Each gauge has three of these terminals, so we need 9,000 a year. They join the switch wires to the customer's cable, at 220 V, 3 A.

They sit in a row at 9.5 mm pitch in a phenolic block, 9.5 mm thick, pressed round them. Measure from the lug's seat, 0.5 mm in front of the block's face. On the seat go a ring lug 0.8 mm thick, a 0.5 mm washer and a 0.8 mm spring washer, held by an M3 x 6 screw. However hard that is tightened, the terminal must neither turn nor pull out.

Stranded 0.75 mm² wires are soldered on behind: two on the common terminal, one on each of the others. Each should hold unsoldered. Earthed metal lies about 24 mm behind the seat. Live parts need 3 mm between them and to earth. The box is dry, at up to 90 °C.

Brass conducts well, cuts freely and takes solder; tin plating keeps the lug's seat and the solder post clean. The terminal is turned from 5.5 mm hexagon bar.

The hexagon keys it in the phenolic against the screw's torque. A waist, 4.6 mm in diameter and 1.5 mm wide, fills with phenolic and stops it pulling out. Corner to corner the hexagon is 6.35 mm, which leaves 3.1 mm between neighbours at 9.5 mm pitch.

The M3 thread is 5.5 mm deep. Under lug and washers the screw enters 6 - 2.1 = 3.9 mm, so it clamps before it bottoms.

The whole terminal is 15 mm long, so its 3.5 mm post stands 5 mm out behind the block and ends about 9 mm from the earthed metal behind it. Two grooves, each 1.5 mm wide and 2.5 mm in diameter, let each wire be hooked on separately. All three terminals can then be the same part.

The part in build123d (millimetres):

```python
"""Terminal."""

from build123d import *

PITCH = {3: 0.5, 4: 0.7, 8: 1.25, 20: 1.5}
TERMINAL_AF, TERMINAL_L, TERMINAL_TAP, WAIST_D, WAIST_AT, WAIST_W, POST_D, POST_L = 5.5, 8.5, 5.5, 4.6, 5, 1.5, 3.5, 6.5
TURRET_D, TURRET_W, TURRET_AT = 2.5, 1.5, (0.5, 2.5)  # two grooves, from the post's end, each for one wire
UP, DOWN = (Align.CENTER, Align.CENTER, Align.MIN), (Align.CENTER, Align.CENTER, Align.MAX)


def tapped(d, depth):
    """Blind threads at the current locations, drilled three pitches deeper."""
    Cylinder(d / 2, depth, align=DOWN, mode=Mode.SUBTRACT)
    Cylinder((d - PITCH[d]) / 2, depth + 3 * PITCH[d], align=DOWN, mode=Mode.SUBTRACT)


def ring(outside, inside, thickness):
    with BuildPart() as part:
        Cylinder(outside / 2, thickness, align=UP)
        Hole(inside / 2)
    return part.part


def terminal_blank():
    """The lug's seat lies on z = 0; hexagon and waist key it into the block, and a solder post stands out behind."""
    with BuildPart() as part:
        with BuildSketch():
            RegularPolygon(TERMINAL_AF / 2, 6, major_radius=False)
        extrude(amount=-TERMINAL_L)
        add(Pos(Z=-WAIST_AT - WAIST_W) * ring(2 * TERMINAL_AF, WAIST_D, WAIST_W), mode=Mode.SUBTRACT)
        Cylinder(POST_D / 2, TERMINAL_L + POST_L, align=DOWN)
    return part.part


with BuildPart() as part:
    add(terminal_blank())
    tapped(3, TERMINAL_TAP)
    with Locations([(0, 0, at - TERMINAL_L - POST_L) for at in TURRET_AT]):
        add(ring(TERMINAL_AF, TURRET_D, TURRET_W), mode=Mode.SUBTRACT)

result = part.part
```
